This part ends the stroke of a swing actuator: it travels with a slotted disc until it meets a cushion on the housing. Depths are measured back from the disc's rear face, radii from the shaft.
- Disc: 4 mm thick, with a curved slot 6.6 mm wide at 29.3 mm radius. The part slides along it through 92° when slackened.
- An M6 screw from the front, through a cam, must pull the part against the disc with about 7.5 kN. The cam has two sockets, 15.5° either side of the screw, 6.6 mm wide radially, 3.8 mm along the slot and 2.1 mm deep, and must stay in line with this part.
- Cushion: 10 mm wide, centred at 28.5 mm radius, from 1.5 to 11.5 mm deep. Its face lies on a radial plane.
- Free space: 19 to 38 mm radius.
- 530 N steady, blows of about 1.1 kN, from either side.
- 40,000 a year; the same part serves both ends.

The blow passes from the disc to this part by friction, so it needs a broad flat face and a strong thread. Sintered steel gives both cheaply at 40,000 a year. It is pressed with the pegs down, then tapped M6 and plated.

The body is a sector from 21.5 to 36.5 mm radius, 22° to each side of the screw and 10 mm thick. Its ends are radial planes, so they meet the cushion flat. They cover its full width and 8.5 mm of its length.

With 7.5 kN on the screw and a friction of 0.1 at both faces of the disc, the clamp holds about 1.5 kN, above the expected blow.

Two pegs, 6.2 mm wide and 5.5 mm long, ride in the slot with 0.2 mm of play a side and reach 1.5 mm into the cam. They guide the jaw when it is slackened, keep it from twisting as the screw is tightened, and hold cam and jaw in line.

The model, in OpenSCAD:

```openscad
/*
Stop jaw. Two pegs ride in the disc's slot and key the jaw to its cam.

Z runs forward along the shaft; the disc's rear face, from which the brief measures depths back, is at Z = 35.
*/

$fn = 96;

SCREW_D = 6;
DISC_Z = 35;
DISC_T = 4;
CLAMP_R = 29.3;

SLOT_W = 6.6;
PEG_T = 3.4;
PEG_IN = 1.5;
PEG_ANGLE = 15.5;
PEG_PLAY = 0.2;

JAW_IN = 21.5;
JAW_OUT = 36.5;
JAW_T = 10;
JAW_ANGLE = 22;

FILLET_R = 1;
eps = 0.01;

function arc(r, from, to, steps = 32) =
    [for (i = [0 : steps])
        let (a = from + (to - from) * i / steps)
        [r * cos(a), r * sin(a)]];

module rounded(r) {
    offset(r = r) offset(delta = -r) children();
}

module jaw() {
    translate([0, 0, DISC_Z - JAW_T])
        difference() {
            linear_extrude(JAW_T)
                rounded(FILLET_R)
                    polygon(concat(
                        arc(JAW_OUT, -JAW_ANGLE, JAW_ANGLE),
                        arc(JAW_IN, JAW_ANGLE, -JAW_ANGLE)
                    ));

            translate([CLAMP_R, 0, -eps])
                cylinder(d = SCREW_D, h = JAW_T + 2 * eps);
        }
}

module pegs() {
    for (a = [-PEG_ANGLE, PEG_ANGLE])
        rotate(a)
            translate([CLAMP_R, 0, DISC_Z - eps])
                linear_extrude(DISC_T + PEG_IN + eps)
                    rounded(FILLET_R)
                        square([SLOT_W - 2 * PEG_PLAY, PEG_T], center = true);
}

union() {
    jaw();
    pegs();
}
```
